Please design the member that ties together the two side plates of a robot's bogie and keeps them upright.

The plates' inner faces are 102 mm apart. From the pivot axis, u runs outward and v up. The plates have 3.4 mm holes for M3 screws, put in from outside, at u 39 and 55, v -7.5. On one side of you are two gearboxes, 33 mm across, centred at u 79.5, v -10. On the other, an axle nut with a 12 mm head at u 26, v -20 has to go in from between the plates after your part is fitted.

Worst case is a landing on one track, whose middle is 30.5 mm outside the plate's mid-thickness: about 260 N upward, an estimate. Motor leads cross here and need a flat place for a stick-on clip with a 10 mm base. The robot is over its mass target. 2,000 a year.

The landing sets the thickness. 260 N at 30.5 mm gives 7.9 N m, which tries to lean the side plate over, and a bent channel resists it in its floor. The space between gearbox and axle nut runs from u 32 to 63. I use 33 to 61, which leaves 1 mm for the nut's head and 2 mm to the gearboxes.

Two slots, 24 x 11 mm, save about 5 g and leave 17 mm of section. In 4 mm sheet that would see 175 MPa at the full moment. 5052-H32 typically yields near 190, but only 160 is guaranteed. The moment fades, though, to nothing at the far plate's pivot, 106 mm away: 24.5 mm in, where a slot reaches its full width, 6.1 N m is left, which gives 135 MPa. The flanges see the full moment across their two holes, on 19.6 mm of section: 152 MPa, only 5% under the guaranteed yield. In 3 mm they would see 270 and stay bent.

The part is laser-cut and folded up at both ends, with an inner radius of 5 mm to suit the thick sheet. The flanges lie flat on the side plates, and their 4.2 mm holes take self-clinching M3 nuts, so that the screws need no spanner behind them. These holes end 2.4 mm from the bend, where folding would pull them oval, so they are drilled after it and not cut by the laser, and the nuts are pressed in last. Between the slots, 20 mm of plain floor remains for the clip.

The model, in OpenSCAD:

```openscad
// Cross tray.

$fn = 96;
eps = 0.01;

SHEET = 2;
BEND_R = 2;
RAIL_T = 5;
RAIL_Y = 40;
RAIL_OUT = RAIL_Y + RAIL_T;
FLANGE_Y = RAIL_OUT + BEND_R;  // inner face of the side flange of the robot's frame
FLANGE_OUT = FLANGE_Y + SHEET;
PLATE_GAP = 2;
PLATE_T = 4;
PLATE_Y = FLANGE_OUT + PLATE_GAP;
TRAY_U = [33, 61];
TRAY_FLOOR = -17;
TRAY_TOP = -2.5;
TRAY_SCREW_U = [39, 55];  // the middle axle's nut goes in past the inner edge
TRAY_SCREW_V = -7.5;
TRAY_SLOT_L = 24;
TRAY_SLOT_W = 11;
TRAY_SLOT_Y = 22;
TRAY_T = PLATE_T;  // it holds the plates upright against 260 N on a track
TRAY_BEND_R = 5;
TRAY_CORNER_R = 3;
CLINCH_D = 4.2;  // shank of an M3 self-clinching nut

// the middle of a bend
TRAY_EDGE = PLATE_Y - TRAY_T - TRAY_BEND_R;
TRAY_BEND_V = TRAY_FLOOR + TRAY_BEND_R;

TRAY_W = TRAY_U[1] - TRAY_U[0];

// Area within a U with bends of radius r, open at the top.
module trough(r, top) {
    hull() {
        for (side = [-1, 1])
            translate([side * TRAY_EDGE, TRAY_BEND_V])
                circle(r);
        translate([-TRAY_EDGE - r, TRAY_BEND_V])
            square([2 * (TRAY_EDGE + r), top - TRAY_BEND_V]);
    }
}

// Section of the bent sheet, y across and z up.
module tray_section() {
    difference() {
        trough(TRAY_BEND_R + TRAY_T, TRAY_TOP + 1);
        trough(TRAY_BEND_R, TRAY_TOP + 2);
    }
}

// Outline seen along y, with the flanges' top corners rounded.
module tray_outline() {
    bottom = TRAY_FLOOR - TRAY_T - 1;
    hull() {
        translate([TRAY_U[0], bottom])
            square([TRAY_W, 1]);
        for (u = [TRAY_U[0] + TRAY_CORNER_R, TRAY_U[1] - TRAY_CORNER_R])
            translate([u, TRAY_TOP - TRAY_CORNER_R])
                circle(TRAY_CORNER_R);
    }
}

module tray_slot() {
    hull()
        for (side = [-1, 1])
            translate([0, side * (TRAY_SLOT_L - TRAY_SLOT_W) / 2])
                circle(d = TRAY_SLOT_W);
}

difference() {
    intersection() {
        translate([TRAY_U[0] - 1, 0, 0])
            rotate([90, 0, 90])
                linear_extrude(TRAY_W + 2)
                    tray_section();
        rotate([90, 0, 0])
            linear_extrude(2 * PLATE_Y + 2, center = true)
                tray_outline();
    }

    for (side = [-1, 1])
        translate([(TRAY_U[0] + TRAY_U[1]) / 2, side * TRAY_SLOT_Y, TRAY_FLOOR - TRAY_T - eps])
            linear_extrude(TRAY_T + 2 * eps)
                tray_slot();

    for (u = TRAY_SCREW_U)
        translate([u, 0, TRAY_SCREW_V])
            rotate([90, 0, 0])
                cylinder(d = CLINCH_D, h = 2 * PLATE_Y + 2, center = true);
}
```
